Please design the housing for a downward-hanging 24 GHz scanning radar on a crop-spraying drone. It must keep out spray, mud and stones and let the beam through all round.

Take the underside of the 1.9 mm mounting deck as datum, with depth measured down on the antenna's axis. The fixed radar base is 62 mm across and 14 mm deep. Below it an antenna sweeps a circle 58.3 mm across, between 30 and 92 mm deep, at 900 rpm. The deck has four 3.4 mm holes on a radius of 41 mm, at 45° to the craft's axes, reached from above. The ground is 168 mm below the deck, and at least 40 mm must stay free for stubble. The housing carries only its own weight, wind and the odd knock. Quantity is 5,000 a year.

Metal or carbon would block the beam, so this is a plain cup in ASA, which stands sunlight and moulds in one shot.

It is 112 mm deep, which leaves 56 mm above the ground and 18 mm under the antenna. The mouth is 74 mm across outside and the sides taper by 1° for release. At the antenna's lower end the inside radius is still 33.4 mm against 29.2, so about 4 mm stays free. The bottom edge has a 10 mm radius.

Four bosses outside the wall take tapping screws through the deck, each tied to the cup by a 3 mm web. The inside stays a smooth surface of revolution, the same for the beam in every direction.

A rim laid bare on the deck would let water in, and so would the 14 mm hole in the deck above the base, through which the radar's lead passes. So the rim is bedded in neutral-cure silicone, which spares the aluminium, when the cup is fitted, and the lead's hole is filled with the same silicone round the lead, from above. Whoever takes the cup off must cut the bead and lay a new one. In a closed floor whatever still crept in would stay, and 18 mm of it would reach the antenna, so the floor has a 3 mm drain hole in its middle.

The wall is 2 mm. That is near a quarter wavelength in this plastic (12.5 / √2.8 / 4 = 1.9 mm), so perhaps a fifth of the power is reflected. A half-wave wall would be 3.7 mm and nearly twice the weight. The range has to be measured.

CAD program (CadQuery, mm):

```python
"""Radome."""

import math
import cadquery as cq

WALL = 2  # the cup's sides and floor
RADOME_D = 72
RADOME_H = 112
RADOME_SCREW = 41


def tan(degrees):
    return math.tan(math.radians(degrees))


def boss(at, d, height, draft):
    """A round boss, d across at its root."""
    solid = cq.Solid.makeCone(d / 2, d / 2 - height * tan(draft), height, cq.Vector(*at), cq.Vector(0, 0, -1))
    return cq.Workplane(obj=solid)


def radome_form(inset=0):
    cup = boss((0, 0, inset), RADOME_D + 2 - 2 * inset, RADOME_H, 1)
    return cup.faces("<Z").edges().fillet(10 - inset)


# a screw boss and the rib that ties it to the cup
rib_x0 = RADOME_D / 2 - 2
rib_length = RADOME_SCREW - rib_x0
narrowing = 2 * 10 * tan(1)
rib = (
    cq.Workplane("XY", origin=((rib_x0 + RADOME_SCREW) / 2, 0, 0))
    .rect(rib_length, 3)
    .workplane(offset=-10)
    .rect(rib_length - narrowing, 3 - narrowing)
    .loft(ruled=True)
)
lug = boss((RADOME_SCREW, 0, 0), 6.6, 10, 1).union(rib)

radome = radome_form()
for k in range(4):
    radome = radome.union(lug.rotate((0, 0, 0), (0, 0, 1), 45 + 90 * k))

screw_holes = cq.Workplane("XY").polarArray(RADOME_SCREW, 45, 360, 4).circle(2.3 / 2).extrude(-8.5)
# the drain; the rim is bedded in silicone
drain = cq.Workplane("XY", origin=(0, 0, WALL - RADOME_H)).circle(3 / 2).extrude(-WALL)

result = radome.cut(screw_holes).cut(radome_form(WALL)).cut(drain)
```
